Design the case that holds a wrist motor's stator, rear bearing and brake on one axis. We need 1,500 a year. Heights run from the housing's shoulder, positive toward the brake.

- Housing: bore 60. Case, front plate and gear are clamped to the shoulder by eight M3 on a 74 circle, first at 22.5°; all are 80 across. The front plate lies at −2.5, its pilot 54.02 × 1.7.
- Stator: 54 across, 3.5 to 23.5; windings to 27, between 33 and 50 across. Leads leave at 270°, height 25.25, through a 7 mm bush.
- Bearing: 26 × 5 from 26.6, with 2 mm behind it for a wave spring.
- Brake: 49 across, from 34.8; three M2.5 on a 43 circle, first at 60°. Tabs at 105° and 285°, leads at 135°, each needing 8 mm.
- Cover plate at 47: on radius 27.25, M2.5 studs at 60°, 180°, 300° and 3 mm dowels at 80°, 250°.

Motor torque peaks at 1.67 Nm. The case must carry away the motor's heat.

Stator, bearing and brake must share one axis, and heat must reach the housing. A case turned from 6061-T6 does both: it conducts well, and its bores are cut true to each other.

The 80 mm flange is 2.5 mm thick and is clamped by the gear's screws, so the case needs none of its own. The stator seat is 54.05 mm, a glued fit, because a warm aluminium case would let go of a press fit. A floor separates motor and brake. It holds the bearing in a 26.03 mm sliding seat, so the spring can load it. A groove 1.4 mm deep round that seat leaves the windings 1 mm of air and still leaves 6.8 mm of thread for the brake's screws.

Above the floor a 49.1 mm cup takes the brake. Its 5.4 mm wall is thick enough for the plate's threads and dowels, set at mid-wall. Three 8 mm notches pass the tabs and leads, and a 7 mm cross hole takes the bush.

The model, in build123d:

```python
"""Small motor case. The housing's shoulder lies at z = -40, so a height in the brief is z + 40; z rises toward the brake."""

import math
from functools import cache
from types import SimpleNamespace
from build123d import *

GAP = 0.4  # running gap at each seam
BAND_SEAT = 1.5  # depth of the rebate for a band
EDGE = 0.5
PLAY = 0.03  # least play of a spigot, off the shaft: H7/f7
PRESS = 0.02  # a dowel in its reamed hole
GLUE = 0.05  # play of a glued seat
STRETCH = 1.5
BOARD = 1.6
SPRING_ROOM = 2
REAR_BOSS_WALL = 2  # of the boss round the rear bearing
TRACK_PLAY = 0.1  # the seal's track is this much under the seat of the bearing that passes over it, within h11
PILLAR_ANGLES = (60, 180, 300)
HEAD_GAP = 1.3
DECK_DOWEL, DECK_DOWEL_ANGLES = 3, (80, 250)  # two dowels centre the brake plate on the motor case, and two the read head on the plate
BRAKE_ANGLE = 135
LEAD_ANGLE = 270
LEAD_HOLE = 7
SIGNAL_D = 1.8  # five loose FEP cores in a braided sleeve: two for the control supply, its return, and the CAN pair
GRIP_SHANK = 2
BRAKE_SCREWS = 3
BRAKE_GAP, CUP_NOTCH = 0.15, 8  # the armature's stroke; notches for its tabs and the brake's leads
RELEASE_ANGLES = (105, 285)
CLEAR = {2: 2.4, 2.5: 2.9, 3: 3.4, 4: 4.5, 5: 5.5, 6: 6.6, 8: 9}
PITCH = {2: 0.4, 2.5: 0.45, 3: 0.5, 4: 0.7, 5: 0.8, 6: 1, 8: 1.25}
SINK_LANDS = (0.5, 1)  # from a countersink to the socket's face, and to the shoulder, where the band seals and the tool passes


class LARGE:
    """Axes 1 to 3."""
    name = "Large"
    d, wall, port, seam, slant = 118, 5, 71.7, -76.3, 15
    cap_d, cap_top, cap_wall = 84, (-13, 52), 2.5
    cap_screw, cap_screw_l, cap_holes = 3, 10, ((-60, 0), (50, 28), (50, -28))
    sleeve = (3.2, 4.5, 4.5)  # takes the cap screw's force off the plastic
    # socket and spigot
    spigot_d, dowel, dowel_r, recess_d, port_wall, port_hole = 100, 4, 46.5, 86, 7, 72
    radial, radial_n, radial_l, radial_sink = 4, 24, 14, 9
    # size 25 high-torque strain wave gear with its crossed roller bearing
    shoulder, ring_top, plate, flex = -52, -38, 3, 3
    gear_d, gear_pcd, gear_n, screw, gear_l, gear_grip = 110, 102, 12, 4, 25, 17.5
    race_d, race_bore, spline_top, spline_d, spline_t, cup_d = 86, 66, -75, 85, 9, 62
    out_pcd, out_n, out_l, web, hub = 77, 16, 20, 5, 5
    flex_pilot, o_ring, spline_ring, out_seal = 88, (90, 1.5), (68, 1), (86, 92, 3)
    cam_screw, cam_l, cam_pcd = 3, 8, 29
    # frameless motor and its shaft
    case_d, case_pilot, stator_d, stator_bore, stator_z, stack, turns = 82, 2, 76, 51, -51.5, 27, 3.5
    rear_boss_h, front_room = 3.4, (51, 3)  # grooves for the end turns: depth in the case; bore and depth in the front plate
    rotor_bore, tube, tube_bearing, tube_seal = 30, (17, 15), (17, 23, 4), (17, 23, 3)
    front, front_z, boss_d, shaft_seal, seal_rib = (35, 47, 7), -62, 54, (35, 42, 4), 1.5
    bore_ring, shaft_ring = (48.6, 3, 0.8), (33.8, 2.2, 0.65)  # spiral retaining rings: groove, radial wall and thickness
    rear, rear_z, spring_t, waves = (25, 37, 7), -22.9, 0.36, 4
    # spring-applied disc brake and its hub
    brake_d, coil_h, armature_t, disc, brake_bore, brake_pcd, brake_l = 68, 9.3, 2, (54, 2.5), 37, 61, 16
    square, hub_z, neck_top, brake_t, release_l = (30, 8), -11.5, 4.5, 3, 30
    # encoders and drive board
    magnet, head_dowel_r, head_r, collar_d, grub = (28, 38, 2), 24, 29.5, 31, 3
    pillar, pillar_r, pillar_l, board_d = 3, 37.5, 17, 84
    board_flat, lug_flat, notch, wire, lead = 37, 40, (10, 32), 2.4, 2
    port_plugs, tube_plugs, tube_angle, wrist_plug = (17, 26), (21.5, 13.5), 90, 29  # radii of the power plug and the signal plug
    motor_plug, bus_plug, motor_plug_size = 21, (10.2, 5.2, 17.5), (11.9, 5.3, 17.5)
    bus_pins, motor_pins = (2, 5, 2.7), (3, 3.5, 1.9)  # XT30 and MR30: count, pitch and hole
    tube_hand = -1  # the power headers beside the window face the other way than the one at the port
    rated, peak = 133, 204  # 1.65 Nm x 101 x 0.8, under the gear's average limit of 140; the gear's repeated peak


class SMALL:
    """Axes 4 to 6."""
    name = "Small"
    d, wall, port, seam, slant = 84, 4, 54, -56.3, 7
    cap_d, cap_top, cap_wall = 61, (-10, 43), 2
    cap_screw, cap_screw_l, cap_holes = 2.5, 8, ((-46, 0), (37, 19), (37, -19))
    sleeve = (2.7, 3.5, 3.5)
    # socket and spigot
    spigot_d, dowel, dowel_r, recess_d, port_wall, port_hole = 72, 3, 32.5, 59, 6, 50
    radial, radial_n, radial_l, radial_sink = 3, 16, 10, 6.8
    # size 17 strain wave gear with its crossed roller bearing
    shoulder, ring_top, plate, flex = -40, -29.5, 2.5, 2.5
    gear_d, gear_pcd, gear_n, screw, gear_l, gear_grip = 80, 74, 8, 3, 16, 11
    race_d, race_bore, spline_top, spline_d, spline_t, cup_d = 58, 45, -55, 58, 6.5, 42.4
    out_pcd, out_n, out_l, web, hub = 52, 8, 16, 4.5, 3
    flex_pilot, o_ring, spline_ring, out_seal = 62, (65, 1), (45, 1), (58, 64, 2.5)
    cam_screw, cam_l, cam_pcd = 2.5, 6, 20.5
    # frameless motor and its shaft
    case_d, case_pilot, stator_d, stator_bore, stator_z, stack, turns = 60, 1.7, 54, 31, -36.5, 20, 3.5
    rear_boss_h, front_room = 1.4, None  # the end turns need a groove in the case only
    rotor_bore, tube, tube_bearing, tube_seal = 20, (12, 10), (12, 18, 4), (12, 16, 3)
    front, front_z, boss_d, shaft_seal, seal_rib = (25, 37, 7), -49.3, 41, (25, 32, 4), 0.7
    bore_ring, shaft_ring = (38.2, 2.2, 0.65), None  # the inner ring's press on the steel shaft holds a wrist's small thrust
    rear, rear_z, spring_t, waves = (17, 26, 5), -13.4, 0.3, 3
    # spring-applied disc brake and its hub
    brake_d, coil_h, armature_t, disc, brake_bore, brake_pcd, brake_l = 49, 6.8, 1.5, (37.5, 2), 28.5, 43, 12
    square, hub_z, neck_top, brake_t, release_l = (23, 6), -4.5, 8.3, 3, 25
    # encoders and drive board
    magnet, head_dowel_r, head_r, collar_d, grub = (21, 29, 1.5), 18.5, 23.5, 23, 2
    pillar, pillar_r, pillar_l, board_d = 2.5, 27.25, 12, 62
    board_flat, lug_flat, notch, wire, lead = 27, 28.5, (8, 23.5), 1.5, 1.3
    port_plugs, tube_plugs, tube_angle = (10.5, 17.4), (10.5, 17.4), 60  # radii of the power plug and the signal plug
    motor_plug, bus_plug, motor_plug_size = 16, (6, 4.6, 15), (9.9, 5.7, 9.8)
    bus_pins, motor_pins = (2, 2.5, 1.2), (3, 2.5, 0.95)  # Nano-Fit and JST XH: count, pitch and hole
    tube_hand = 1  # both power headers face the same way
    rated, peak = 24, 34


for s in (LARGE, SMALL):
    s.offset = s.port + GAP - s.seam  # from one axis crossing to the next
    s.nose_d = s.d - 2 * BAND_SEAT
    s.band_bore = s.nose_d - STRETCH
    s.radial_z = -s.radial_sink / 2 - SINK_LANDS[0]
    s.band = s.radial_sink + sum(SINK_LANDS)  # as wide as the countersinks need
    s.window = s.tube[1]
    s.track_d = s.front[0] - TRACK_PLAY
    s.seal_z = s.front_z - s.seal_rib
    s.under_z = s.rear_z + s.rear_boss_h
    s.stator_seat = s.stator_d + GLUE
    s.case_z = s.shoulder - s.plate
    s.plate_z = s.case_z - s.plate
    s.flex_z = s.plate_z - s.flex
    s.spline_z = s.spline_top - s.spline_t
    s.out_z = s.spline_z - s.web
    s.socket = s.seam - GAP - s.out_z
    s.recess = s.screw + 0.8
    s.floor_z = s.rear_z + s.rear[2] + SPRING_ROOM
    s.shaft_z = s.spline_top - 1.5
    s.shaft_bore, s.stub_d = s.tube[0] + 1, s.tube[0] + 4
    s.hub_top = s.neck_top + s.magnet[2]
    s.tube_bearing_z = s.hub_top - s.tube_bearing[2]
    s.shaft_top = s.tube_bearing_z - 0.5
    s.cup_bore, s.cup_z = s.brake_d + 0.1, s.floor_z + 1.2
    s.armature_z = s.cup_z + s.coil_h
    s.disc_z = s.armature_z + s.armature_t + BRAKE_GAP
    s.counter_z = s.disc_z + s.disc[1] + 0.05
    s.cup_top = s.counter_z + s.armature_t + 0.2
    s.notch_z = s.cup_z + 0.5
    s.brake_top = s.cup_top + s.brake_t
    s.head_z = s.hub_top + HEAD_GAP
    s.collar_z = s.head_z + BOARD + HEAD_GAP + s.magnet[2]
    s.tube_z, s.tube_top = s.out_z - s.hub + GRIP_SHANK, s.collar_z + 4.2
    s.board_z = s.brake_top + s.pillar_l
    s.lead_z = s.stator_z + s.stack + s.turns / 2
    s.wire_pitch = (s.wire + SIGNAL_D) / 2 + 0.1
UP = (Align.CENTER, Align.CENTER, Align.MIN)


def polar(r, angle, z=0):
    return Vector(r * math.cos(math.radians(angle)), r * math.sin(math.radians(angle)), z)


def circle_of(pcd, count, z=0, start=None):
    """Points of a screw circle; with an even count and no start given, none lies on the x axis, where a dowel may be."""
    return [polar(pcd / 2, (180 / count if start is None else start) + 360 * k / count, z) for k in range(count)]


def chamfered(points):
    """An outline whose corners with a third number are chamfered by it."""
    out = []
    for k, (r, z, *c) in enumerate(points):
        for near in (points[k - 1], points[(k + 1) % len(points)]) if c else ():
            part = c[0] / math.dist((r, z), near[:2])
            out.append((r + (near[0] - r) * part, z + (near[1] - z) * part))
        if not c:
            out.append((r, z))
    return out


def section_of(points, rounds=()):
    """A half section of (radius, height) corners; rounds: (corner, radius) pairs."""
    with BuildSketch(Plane.XZ, mode=Mode.PRIVATE) as half:
        with BuildLine():
            Polyline(*chamfered(points), close=True)
        make_face()
        for corner, radius in rounds:
            fillet(half.vertices().sort_by_distance((*corner, 0))[0], radius)
    return half.sketch


def turned(points, rounds=()):
    with BuildPart(mode=Mode.PRIVATE) as part:
        revolve(section_of(points, rounds), Axis.Z)
    return part.part


def ring(bore, outside, low, high, edge=0.3):
    corners = ((bore / 2, low), (outside / 2, low), (outside / 2, high), (bore / 2, high))
    return [(*c, edge) if edge else c for c in corners]


def hole(at, along, d, depth, **more):
    """A hole at a place; more: tap (its depth), pitch, sink (counterbore diameter and depth), cone (countersink diameter), ream."""
    return SimpleNamespace(at=Vector(at), along=Vector(along).normalized(), d=d, depth=depth, **{"tap": 0, "pitch": None, "sink": None, "cone": None, "ream": False, **more})


def tapped(at, along, d, length, through=False, pitch=None):
    """A thread of that length; a blind one is drilled three pitches deeper."""
    pitch = pitch or PITCH[d]
    return hole(at, along, d, length + (0 if through else 3 * pitch), tap=length, pitch=pitch)


def drills(holes):
    """What the holes take away: threads at their major diameter, blind ends with the drill's point."""
    tools = []
    for h in holes:
        r = (h.d - h.pitch if h.tap else h.d) / 2
        side = [(h.sink[0] / 2, -0.5), (h.sink[0] / 2, h.sink[1]), (h.d / 2, h.sink[1])] if h.sink else [(h.d / 2, -0.5)]
        side = [(h.cone / 2, -0.5), (h.cone / 2, 0), (h.d / 2, (h.cone - h.d) / 2)] if h.cone else side
        side += [(h.d / 2, h.tap), (r, h.tap)] if 0 < h.tap < h.depth else []
        r = h.d / 2 if h.tap == h.depth else r
        tools.append(Plane(h.at, z_dir=h.along) * drill_shape((*side, (r, h.depth), (0, h.depth + r * math.tan(math.radians(20))), (0, -0.5))))
    return tools


@cache
def drill_shape(points):
    return turned(list(points))


def flange_holes(s, face, way=-1):
    return [hole(at, (0, 0, way), CLEAR[s.screw], s.plate + 0.5) for at in circle_of(s.gear_pcd, s.gear_n, face)]


def pillar_spots(s, z):
    return [polar(s.pillar_r, a, z) for a in PILLAR_ANGLES]


def motor_case_profile(s):
    """Flange, stator seat, the floor with the rear bearing's seat, and the cup round the brake."""
    r, seat, lip = (s.case_d - PLAY) / 2, (s.rear[1] + PLAY) / 2, s.rear[1] / 2 - 2.5
    outside = [(s.gear_d / 2, s.case_z, EDGE), (s.gear_d / 2, s.shoulder, EDGE), (r, s.shoulder), (r, s.cup_top, EDGE)]
    cup = [(s.cup_bore / 2, s.cup_top, EDGE), (s.cup_bore / 2, s.cup_z), (lip, s.cup_z), (lip, s.floor_z), (seat, s.floor_z), (seat, s.rear_z, EDGE)]
    stop, bore = s.stator_z + s.stack, s.stator_seat / 2
    return outside + cup + [(bore - 1.2, s.rear_z), (bore - 1.2, stop), (bore, stop), (bore, s.case_z, EDGE)]


def winding_room(s):
    """Bore and outside of the groove round the rear bearing's boss, which clears the end turns."""
    return s.rear[1] + 2 * REAR_BOSS_WALL, s.stator_seat - 2.4


def deck_dowel_spots(s, z):
    return [polar(s.pillar_r, a, z) for a in DECK_DOWEL_ANGLES]


def brake_spots(s, z):
    return circle_of(s.brake_pcd, BRAKE_SCREWS, z)


def motor_case_holes(s):
    leads = hole(polar(s.case_d / 2, LEAD_ANGLE, s.lead_z), polar(-1, LEAD_ANGLE), LEAD_HOLE, (s.case_d - s.stator_d) / 2 + 2)
    brake = [tapped(at, (0, 0, -1), s.pillar, s.cup_z - s.under_z, through=True) for at in brake_spots(s, s.cup_z)]
    dowels = [hole(at, (0, 0, -1), DECK_DOWEL - PRESS, DECK_DOWEL + 1, ream=True) for at in deck_dowel_spots(s, s.cup_top)]
    return flange_holes(s, s.case_z, 1) + [tapped(at, (0, 0, -1), s.pillar, 7) for at in pillar_spots(s, s.cup_top)] + brake + dowels + [leads]


s = SMALL

with BuildPart() as part:
    revolve(section_of(motor_case_profile(s)), Axis.Z)
    revolve(section_of(ring(*winding_room(s), s.rear_z, s.under_z, 0)), Axis.Z, mode=Mode.SUBTRACT)
    with Locations(*[Pos(polar(s.pillar_r, a, s.notch_z)) * Rot(0, 0, a) for a in (BRAKE_ANGLE, *RELEASE_ANGLES)]):
        Box(2 * CUP_NOTCH, CUP_NOTCH, s.cup_top - s.notch_z, align=UP, mode=Mode.SUBTRACT)
    add(drills(motor_case_holes(s)), mode=Mode.SUBTRACT)

result = part.part
```
